A small bench cutter with a cast aluminium body stands on four of these, 12,000 a year, and must not slide or mark the table. Each goes into a blind hole in a corner post, 5 mm across at the mouth, 12 mm deep and narrowing by 3° a side; the hole's axis is 7.5 mm from the body's two outer edges, and nothing may stick out past them. When someone leans on the handle a front foot carries about 65 N, and it must stay in when the tool is picked up, though two people fit them by hand without glue.

Rubber grips the table and can be squeezed into a plain cored hole, so neither glue nor screw is needed. The button is 14 mm across, which leaves 0.5 mm to the body's edges, and 3 mm thick. Its lower rim is rounded by 1.5 mm; the flat that remains is 11 mm across, so 65 N makes about 0.7 MPa.

The stem starts at 5.5 mm and tapers 3° a side like the hole, so it is 0.5 mm oversize all the way up. Two rounded rings stand another 0.2 mm proud and resist pulling out. At 8 mm the stem ends well short of the hole's bottom, and its rounded tip finds the mouth.

It is pressed in a mould that parts at the shoulder, where button and stem meet. The rings are undercut in the stem's half, but so low that the rubber pulls out past them.

The part in OpenSCAD (millimetres):

```openscad
// Foot.

$fn = 96;

FOOT_D = 14;
FOOT_H = 3;
CORE_DRAFT = 3;
// the stem and its two rings are squeezed in the socket
STEM_D = 5.5;
STEM_L = 8;
BARB_H = 0.2;
BARB_R = 0.6;
BARB_PITCH = 2.5;

FOOT_FILLET = FOOT_H / 2;
STEM_FILLET = 1;
eps = 0.01;

// radius of the drafted stem at a height above the foot
function stem_r(rise) = STEM_D / 2 - rise * tan(CORE_DRAFT);

function arc(centre, r, from, to, steps = 24) =
    [for (i = [0 : steps])
        let (a = from + (to - from) * i / steps)
        centre + r * [cos(a), sin(a)]];

module foot_profile() {
    polygon(concat(
        [[0, 0]],
        arc([FOOT_D / 2 - FOOT_FILLET, FOOT_FILLET], FOOT_FILLET, -90, 0),
        [[FOOT_D / 2, FOOT_H], [0, FOOT_H]]
    ));
}

module stem_profile() {
    fillet_rise = STEM_L - STEM_FILLET;
    fillet_x = stem_r(fillet_rise) - STEM_FILLET / cos(CORE_DRAFT);

    // the root sinks into the foot by eps
    translate([0, FOOT_H])
        polygon(concat(
            [[0, -eps], [STEM_D / 2, -eps], [STEM_D / 2, 0]],
            arc([fillet_x, fillet_rise], STEM_FILLET, CORE_DRAFT, 90),
            [[0, STEM_L]]
        ));
}

module barbs_profile() {
    for (rise = [BARB_PITCH, 2 * BARB_PITCH])
        translate([stem_r(rise) + BARB_H - BARB_R, FOOT_H + rise])
            circle(r = BARB_R);
}

rotate_extrude()
    union() {
        foot_profile();
        stem_profile();
        barbs_profile();
    }
```
